Pushing and steadying a 49 kg load port on its castors takes a grip at each flank, so 200 are needed a year. Each grip lies level and spans 156 mm between the port's mounting plate and a sheet stay, through both of which an M6 screw on the grip's axis reaches 13 mm inward; a bracket's wall stands 49 mm from that axis toward the port, and a bolt plate begins 12.5 mm away on the outer side. On that side the table's sheet skirt also overlaps the grip's last 14 mm at the stay, 10.8 mm from the axis. If the port is lifted by both grips, each carries 240 N at its middle, and both are wiped with alcohol.

Both ends are held by a screw on the axis, so a plain round bar does the job and needs no setting about its axis. It is cut from bright stainless steel 303, which turns and taps easily and can be wiped with alcohol without a coating.

The diameter is 20 mm. That leaves 39 mm for fingers between the bar and the bracket's wall, and 2.5 mm to the bolt plate on the other side. The skirt is nearer still, at 0.8 mm, and leaves no room for a thicker bar. As a beam resting on its ends it sees 240 × 156 / 4 = 9,400 N·mm, or 12 MPa in a 20 mm bar, so strength does not set the size.

Each end is faced to the 156 mm length and tapped M6. The full thread runs 14.5 mm deep, so a screw that reaches in 13 mm clamps before it bottoms. A 0.5 mm chamfer takes the sharp edge off both ends.

The part in build123d (millimetres):

```python
"""Handle."""

from build123d import *

UP = (0, 0, 1)
DOWN = (0, 0, -1)
LEFT = (0, 1, 0)
BACK = (1, 0, 0)
PITCH = {3: 0.5, 4: 0.7, 5: 0.8, 6: 1, 8: 1.25, 10: 1.5}  # metric coarse threads
BREAK = 0.5
HANDLE_D = 20
HANDLE_L = 156
HANDLE_THREAD = 13


def facing(point, way, x_dir=None):
    """A place at the point with its z along the way."""
    return Location(Plane(point, x_dir or (LEFT if abs(Vector(way).X) == 1 else BACK), way))


def rounds(points, way, d, length, mode=Mode.ADD):
    with Locations(*[facing(p, way) for p in points]):
        Cylinder(d / 2, length, align=(Align.CENTER, Align.CENTER, Align.MIN), mode=mode)


def holes(points, way, d, depth):
    rounds(points, way, d, depth, Mode.SUBTRACT)


def blind_threads(points, way, m, engaged):
    """Tapped 1.5 pitches past the screw's tip, and drilled 1.5 further."""
    holes(points, way, m, engaged + 1.5 * PITCH[m])
    holes(points, way, m - PITCH[m], engaged + 3 * PITCH[m])


d = HANDLE_D
length = HANDLE_L
m = 6
engaged = HANDLE_THREAD

with BuildPart() as bar:
    rounds([(0, 0, 0)], UP, d, length)
    chamfer(bar.edges().filter_by(GeomType.CIRCLE), BREAK)
    blind_threads([(0, 0, 0)], UP, m, engaged)
    blind_threads([(0, 0, length)], DOWN, m, engaged)

result = bar.part
```
